One bar moves all twelve pistons of a pipette, and the drag of six pistons, 1.5 N, taken at an end piston may bend it by no more than 0.05 mm, which is 0.1 µL. Measured from its top face, on which two spring clips lie, piston heads 3 mm across and 1 mm high must stand 0.15 mm proud at 9 mm pitch, their 1.6 mm shanks hanging down and free to shift 0.1 mm sideways; 2.2 mm tapping screws for the clips enter 6.2 mm deep at 9, 27 and 45 mm either side of the centre; and a central brass bearing of 5 mm diameter comes from below until its 6.8 mm flange stops 8 mm down. The housing leaves a space 113 mm long and 10.5 mm wide, reaching 20.8 mm below the top face; the bar meets ethanol vapour, and 8,000 are needed yearly.

Bending at the ends decides the shape. The bar is a channel 18 mm deep, open below, with two walls of 1.3 mm. An end piston at 49.5 mm bends it 1.5 × 49.5³ / (3 × 3000 × 1264) ≈ 0.02 mm. Walls 6 mm deep would bend 27 times as much, far over the limit.

The 2.2 mm deck has twelve 1.8 mm holes with 3.2 mm counterbores, so each piston can shift 0.1 mm. The counterbores are 0.85 mm deep and leave the heads 0.15 mm proud for the clips.

A hub 7.1 mm wide fits between the two middle piston holes and ends 8 mm down, where the bearing's flange stops. Six screw bosses of the same depth also stand between pistons.

PEI is stiff without filler, stays straight and creeps little under a press fit. The bar is moulded with 0.6° of draft, but draft would spoil the bearing's seat, so that is drilled and reamed to 4.97 mm, a light press of 0.03 mm.

CAD program (build123d, mm):

```python
"""Pushbar. A channel, open below; its origin is on top."""

from build123d import *

CHANNELS, PITCH = 12, 9
DRAFT = 0.6
LIGHT_GRIP = 0.03
SCREW_D = 2.2
PILOT = 1.9
PISTON_D = 1.6
BAR_L = 106
BAR_W = 10
BAR_H = 18
BAR_DECK = 2.2
BAR_WALL = 1.3
HUB_L = 7.1
HUB_H = 8
PISTON_HEAD_D = 3
PISTON_HEAD_H = 1
CLIP_PRELOAD = 0.15
CLIP_X = 3 * PITCH
CLIP_SCREWS = (-2 * PITCH, 0, 2 * PITCH)
BEARING_D = 5
DOWN = (Align.CENTER, Align.CENTER, Align.MAX)
CUT = Mode.SUBTRACT
CHANNEL_X = [(i - (CHANNELS - 1) / 2) * PITCH for i in range(CHANNELS)]

screws = [s * CLIP_X + x for s in (1, -1) for x in CLIP_SCREWS]
with BuildPart() as p:
    with BuildSketch(Plane.XY.offset(-BAR_H)):
        RectangleRounded(BAR_L, BAR_W, 1.5)
    extrude(amount=BAR_H, taper=DRAFT)
    with BuildSketch(Plane.XY.offset(-BAR_H)):
        Rectangle(BAR_L - 2 * BAR_WALL, BAR_W - 2 * BAR_WALL)
    extrude(amount=BAR_H - BAR_DECK, taper=DRAFT, mode=CUT)
    with BuildSketch(Plane.XY.offset(-BAR_DECK)):  # hub and screw bosses
        Rectangle(HUB_L, BAR_W - BAR_WALL)
        with Locations(*[(x, 0) for x in screws]):
            Rectangle(2 * SCREW_D, BAR_W - BAR_WALL)
    extrude(amount=BAR_DECK - HUB_H, taper=DRAFT)
    Hole((BEARING_D - LIGHT_GRIP) / 2)
    with Locations(*[(x, 0) for x in screws]):
        Cone(PILOT / 2 + 0.05, PILOT / 2 - 0.04, HUB_H, align=DOWN, mode=CUT)
    with Locations(*[(x, 0) for x in CHANNEL_X]):
        CounterBoreHole(PISTON_D / 2 + 0.1, PISTON_HEAD_D / 2 + 0.1, PISTON_HEAD_H - CLIP_PRELOAD)

result = p.part
```
